Two equal hubs join a motor shaft to a ball screw through an elastic star; 8,000 a year. Both shafts are 5 mm, and their ends face each other 8.2 apart. Measure from the middle of that gap.

The star is 5.8 thick and centred there, with a core 8.2 across and four legs, each 51° wide, reaching to 16.2 across. Each hub drives every second space between the legs, from its own side. Torque is up to 0.34 N m both ways at up to 1,500 rpm, and there must be no play, since positions depend on it. The hub must come off its shaft again without marking it.

Behind its hub the screw steps up to an 8 mm thread, 11.6 from the middle, and the next part begins at 12. The housing leaves 29 across. The motor is pushed on blind, with the two hubs clocked a quarter turn apart by their screws, so the jaws must find their spaces.

No play means clamping on the shaft and squeezing the star. Each hub has two jaws of 40°. Four jaws leave spaces of 50° for legs of 51°, so every leg is pressed. The jaws' inside is 8.6 across, 0.2 clear of the core, and 1 mm lead-ins along their flanks, with the same on the legs, guide the blind fit from about 14° either way. Further out, jaws and legs meet end to end, so the hubs must be clocked first.

The hub is turned from 6061-T6 bar, 16.5 across, with the jaws milled. Its body is 8 long and ends 11.1 from the middle, 0.5 short of the screw's step. The bore stops at a floor 1 thick, which sets the hub's place on the shaft end; a 3.5 hole vents it.

A 0.8 slit on one side, away from the jaws, is closed by an M2.5 screw 5.2 off the axis. With 1 kN in the screw and friction of 0.15 it holds about 0.15 x 1,000 x 0.005 = 0.75 N m, twice what is needed. The slit is sawn last, so that the bore stays round while it is machined.

The model, in FreeCAD:

```python
"""Coupling hub. The jaws stand on z = 0, which lies 3.1 from the middle of the gap between the shafts; +z points toward that middle."""

import FreeCAD as App
import Part
from FreeCAD import Vector

LEAD_IN = 0.4
CLEAR = {2: 2.4, 2.5: 2.9, 3: 3.4, 4: 4.5}
HUB_D = 16.5
HUB_L = 8
JAW_L = 5.7
JAW_BORE = 8.6
JAW_ANGLE = 40
SLIT = 0.8
HUB_SCREW_X = 5.2
HUB_SEAT = 2
HUB_NOTCH = 5
JAW_LEAD = 1
HUB_FLOOR, HUB_VENT = 1, 3.5  # each shaft's end stops on the floor of its hub's bore
SHAFT_D = 5
Z_AXIS = Vector(0, 0, 1)


def half_section(*points):
    """An outline of (radius, z) to be revolved."""
    corners = [Vector(x, 0, z) for x, z in points]
    return Part.Face(Part.makePolygon(corners + corners[:1]))


def claws(middles, angle, inside, outside, height):
    """Jaws on z = 0, with a lead-in along each flank."""
    prong = Part.makeCylinder(outside, height, Vector(0, 0, 0), Z_AXIS, angle)
    prong = prong.cut(Part.makeCylinder(inside, height))
    high = [e for e in prong.Edges if isinstance(e.Curve, Part.Line) and e.CenterOfMass.z > height - 1e-6]
    prong = prong.makeChamfer(JAW_LEAD, high)
    return [prong.rotated(Vector(0, 0, 0), Z_AXIS, middle - angle / 2) for middle in middles]


r, bore = HUB_D / 2, SHAFT_D / 2
jaws = claws((90, 270), JAW_ANGLE, JAW_BORE / 2, r, JAW_L)
hub = half_section((HUB_VENT / 2, 0), (r, 0), (r, -HUB_L), (bore + LEAD_IN, -HUB_L), (bore, LEAD_IN - HUB_L), (bore, -HUB_FLOOR), (HUB_VENT / 2, -HUB_FLOOR)).revolve(Vector(0, 0, 0), Z_AXIS, 360)
hub = hub.multiFuse(jaws)
hub = hub.cut(Part.makeBox(r, SLIT, HUB_L, Vector(0, -SLIT / 2, -HUB_L)))

# notch for the screw head, open to the side
middle, half = -HUB_L / 2, HUB_NOTCH / 2
top = Vector(HUB_SCREW_X, HUB_SEAT, middle + half)
bottom = Vector(HUB_SCREW_X, HUB_SEAT, middle - half)
arc = Part.Arc(top, Vector(HUB_SCREW_X - half, HUB_SEAT, middle), bottom).toShape()
sides = Part.makePolygon([bottom, bottom + Vector(r, 0, 0), top + Vector(r, 0, 0), top])
notch = Part.Face(Part.Wire([arc] + sides.Edges))
hub = hub.cut(notch.extrude(Vector(0, r, 0)))

# clamping screw: clearance as far as the slit, thread beyond it
for d, depth in ((CLEAR[2.5] - 0.2, r), (2.5, HUB_D)):
    hub = hub.cut(Part.makeCylinder(d / 2, depth, Vector(HUB_SCREW_X, r, middle), Vector(0, -1, 0)))

result = hub.removeSplitter()
Part.show(result)
```
